Design the foot that carries one side of an outdoor transformer, 600 a year. Datum: ground level, mid-length, at the vertical plane where two fork bars butt against the foot.

- Fork bars: 50 wide, 59 to 89 above ground, at -188 and +308 along the foot. They are welded on. Forks pass on their side, so nothing may project there.
- Floor pan: rests at 89. M8 bolts at ±305, 36 outward.
- Hold-downs: M12 at ±210, 36 outward, each through a 100 x 60 rubber pad that carries up to 2.4 kN.
- Ground: half-inch anchors at ±317.5, and M10 countersunk skid screws (90°, head 18.3 across) at ±275, all 42 outward. Screw heads must not stand below the foot.

All fastenings below the floor are reached from outside. Stay within 710 long and 90 outward.

Fastenings are needed at two levels with spanner access from outside, so the foot is a channel that opens outward. Its web takes the fork bars. It is flat up to 79 mm above ground; beyond that the bend curves away from the bars' top 10 mm, so the weld must fill the gap there without rising above 89, where the floor pan rests.

It is laser-cut from 5 mm S235 and bent twice, then powder-coated after welding. The channel is 89 high, 680 long and has 76 mm flanges, which hold the bolt rows at 36 and 42 mm with metal beyond them.

A hold-down load acts 31 mm from the web's face. Spread over 100 + 2 x 31 = 162 mm of flange, it gives 2,400 x 31 / (162 x 5² / 6) = 110 MPa, well under the 235 MPa yield.

Anchor holes are 14 mm. The skid holes are 13.5 mm, countersunk to 20 mm from below, so the screw heads sit flush and the foot stands flat. Both flanges have symmetrical holes, so one part serves left and right.

The model, in OpenSCAD:

```openscad
// Foot. Channel, open outward: anchors and skid bolts below, floor and hold-down bolts above.

$fn = 96;
eps = 0.01;

PLATE = 5;  // thickness
PLATE_R = 5;
CLEARANCE_HOLE_M8 = 9;
CLEARANCE_HOLE_M12 = 13.5;
FOOT_H = 89;
FOOT_W = 76;
FOOT_L = 680;
FOOT_Y = 349;  // the back of the web, counted like ANCHOR_Y and MOUNT_Y from the transformer's middle
ANCHOR_X = 635 / 2;
ANCHOR_Y = 782 / 2;
ANCHOR_HOLE = 14;  // for 1/2 in anchors
SKID_BOLT_X = 275;
SKID_HOLE = 13.5;
SKID_SINK_D = 20;
FLOOR_BOLT_X = 305;
MOUNT_X = 210;
MOUNT_Y = 385;
SIDES = [1, -1];

// A channel of plate: the back of its web rises from the origin, and its flanges point to the right.
module channel_section(height, flange) {
    bend = PLATE_R + PLATE;

    // The bends' centres are the left corners of this core.
    module core() {
        translate([bend, bend])
            square([flange, height - 2 * bend]);
    }

    intersection() {
        difference() {
            offset(r = bend) core();
            offset(r = PLATE_R) core();
        }
        translate([-1, -1])
            square([flange + 1, height + 2]);
    }
}

// A hole up through a flange whose lower face is at z = 0.
module plate_hole(d) {
    translate([0, 0, -eps])
        cylinder(d = d, h = PLATE + 2 * eps);
}

// The same with a 90 degree countersink in the lower face.
module countersunk_hole(d, sink_d) {
    plate_hole(d);
    translate([0, 0, -eps])
        cylinder(r1 = sink_d / 2 + eps, r2 = d / 2, h = (sink_d - d) / 2 + eps);
}

module foot() {
    difference() {
        rotate([90, 0, 90])
            linear_extrude(FOOT_L, center = true)
                channel_section(FOOT_H, FOOT_W);

        for (end = SIDES) {
            translate([end * ANCHOR_X, ANCHOR_Y - FOOT_Y, 0])
                plate_hole(ANCHOR_HOLE);
            translate([end * SKID_BOLT_X, ANCHOR_Y - FOOT_Y, 0])
                countersunk_hole(SKID_HOLE, SKID_SINK_D);
            translate([end * MOUNT_X, MOUNT_Y - FOOT_Y, FOOT_H - PLATE])
                plate_hole(CLEARANCE_HOLE_M12);
            translate([end * FLOOR_BOLT_X, MOUNT_Y - FOOT_Y, FOOT_H - PLATE])
                plate_hole(CLEARANCE_HOLE_M8);
        }
    }
}

foot();
```
